Cables and air tubes cross from the rear to the front of a spray cabin along its end walls. They need something to lie on.

Take the inner face of the end wall's rail and the rail's top as datum. The rail is 60 mm square steel tube with corners of radius 5.

- Leads: nine lanes, up to 8 mm thick, from 46 to 126 mm off the rail's face, about 2 kg/m.
- They must not slide off toward the cabin's middle.
- Length: 959 mm, from the cabin's mid-line to the edge of the next support. Leads pass both ends, so these stay open.
- End plates of a gantry hang down to 40 mm above the rail's top.
- Overspray falls on it.
- 120 a year.

The lanes end 126 mm from the rail, so the tray is 136 mm wide, with one upright edge of 25 mm on the cabin side to keep the leads in. Both ends are left flat, because leads run on into the next tray, and so is the edge toward the rail, which is welded to the rail's flat side just below its round corner. The upright edge then tops out about 19 mm above the rail and passes 21 mm under the gantry's end plates.

It is cut from 1.2 mm DC01 by laser and folded once. The leads weigh about 19 N on this length. At 90 mm from the weld they bend the sheet with 1.7 N m, over 959 x 1.2² / 6 = 230 mm³: 7 MPa. No brackets are needed below, where they would catch paint.

The model, in FreeCAD:

```python
"""End tray. The origin is the middle of its underside: the rail's inner face lies at x = 68 and the rail's top at z = 6.2, and y runs along the rail."""

import math
import FreeCAD as App
import Part
from FreeCAD import Vector

w, h, t, left = 136, 959, 1.2, 25  # folded sheet and the height of its left return

r = 2 * t
x0, x1 = -w / 2 + r, w / 2
y0, y1 = -h / 2, h / 2
c = math.sqrt(0.5)

outer_bend = Part.Arc(Vector(x0, y0, 0),
                      Vector(x0 - r * c, y0, r - r * c),
                      Vector(x0 - r, y0, r)).toShape()
wall = Part.makePolygon([Vector(x0 - r, y0, r), Vector(x0 - r, y0, left),
                         Vector(x0 - t, y0, left), Vector(x0 - t, y0, r)])
inner_bend = Part.Arc(Vector(x0 - t, y0, r),
                      Vector(x0 - t * c, y0, r - t * c),
                      Vector(x0, y0, t)).toShape()
flat = Part.makePolygon([Vector(x0, y0, t), Vector(x1, y0, t),
                         Vector(x1, y0, 0), Vector(x0, y0, 0)])

profile = Part.Wire([outer_bend] + wall.Edges + [inner_bend] + flat.Edges)
piece = Part.Face(profile).extrude(Vector(0, y1 - y0, 0))

result = piece
Part.show(result)
```
